Two like clamps, 4,000 a year, grip the lower yoke of a transformer core from front and rear, through 2 mm thick liners and 1.5 mm tie plates on 0.5 mm paper or shim, and pass the weight of core and coils, 113 kg, to the supports, also in a 3 g bump. From the middle of the face towards the yoke, with y outward, two M8 bolts in 10 mm insulating sleeves pull with 18 kN each at x ±140, z 0 mm; blocks under the coils bear on the clamp at z 30 mm out to x ±209 mm, though the yoke ends at x ±170 mm; and the supports lie below at z -30 mm, with M8 bolts at x ±190, y 23 mm that on the front clamp also hold 24 mm wide terminal arms. The core is stacked lying flat and then stood up by bars put through the clamps at x ±190, z 0 mm.

An angle gives both faces that this clamp needs: an upright one against the yoke and a level one on the supports. It is S235 steel 4 mm thick, laser cut, bent once and varnished with the core.

The length is 420 mm because the outermost blocks lie beyond the yoke and have only the clamps to stand on. The 60 mm web covers the yoke's height, and presses on all but the lowest 8 mm, where the bend curves away. The flange reaches 40 mm out and keeps the web from bowing between the bolts: its 4 x 40³/12 = 21,000 mm⁴ compares with 320 mm⁴ for the flat web.

At rest each end of a clamp presses on its support with 113 x 9.81/4 = 277 N, at most 70 mm from the clamp bolt. On the web alone, 277 x 70/2,400 = 8 MPa, or 24 MPa at 3 g, against 235 MPa.

Holes of 10.5 mm pass the sleeves, 9 mm the support bolts and 20 mm the bars.

The part in CadQuery (millimetres):

```python
"""Lower clamp. Angle with its flange at the bottom. Origin: the middle of the face toward the yoke; outward is -y here."""

import cadquery as cq

LEG_W = 60
STACK = 130
LEG_PITCH = 140
CLAMP_L = 420
CLAMP_T = 4
LOWER_FLANGE = 40
UPENDING_HOLE_D, UPENDING_HOLE_X = 20, 190  # in the lower clamps, for the bars with which the stacked core is stood up
TIE_T = 1.5
TIE_PAPER_T = 0.5
SLEEVE_HOLE = 10.5
SUPPORT_BOLT_X, SUPPORT_BOLT_Y = 190, 90
CLEAR = {6: 6.6, 8: 9, 10: 11}
BOTH = (-1, 1)
LINER_T = TIE_PAPER_T + TIE_T
CLAMP_Y = STACK / 2 + LINER_T

bottom = -LEG_W / 2

clamp = (
    cq.Workplane("YZ")
    .polyline([
        (0, LEG_W / 2),
        (0, bottom),
        (-LOWER_FLANGE, bottom),
        (-LOWER_FLANGE, bottom + CLAMP_T),
        (-CLAMP_T, bottom + CLAMP_T),
        (-CLAMP_T, LEG_W / 2),
    ])
    .close()
    .extrude(CLAMP_L / 2, both=True)
    # the bend: inside radius equal to the sheet thickness
    .edges(cq.selectors.NearestToPointSelector((0, -CLAMP_T, bottom + CLAMP_T)))
    .fillet(CLAMP_T)
    .edges(cq.selectors.NearestToPointSelector((0, 0, bottom)))
    .fillet(2 * CLAMP_T)
)

clamp = (
    clamp.copyWorkplane(cq.Workplane("XZ"))
    .pushPoints([(side * LEG_PITCH, 0) for side in BOTH])
    .circle(SLEEVE_HOLE / 2)
    .cutBlind(CLAMP_T)
    .copyWorkplane(cq.Workplane("XZ"))
    .pushPoints([(side * UPENDING_HOLE_X, 0) for side in BOTH])
    .circle(UPENDING_HOLE_D / 2)
    .cutBlind(CLAMP_T)
    .copyWorkplane(cq.Workplane("XY"))
    .pushPoints([(side * SUPPORT_BOLT_X, CLAMP_Y - SUPPORT_BOLT_Y) for side in BOTH])
    .hole(CLEAR[8])
)

result = clamp
```
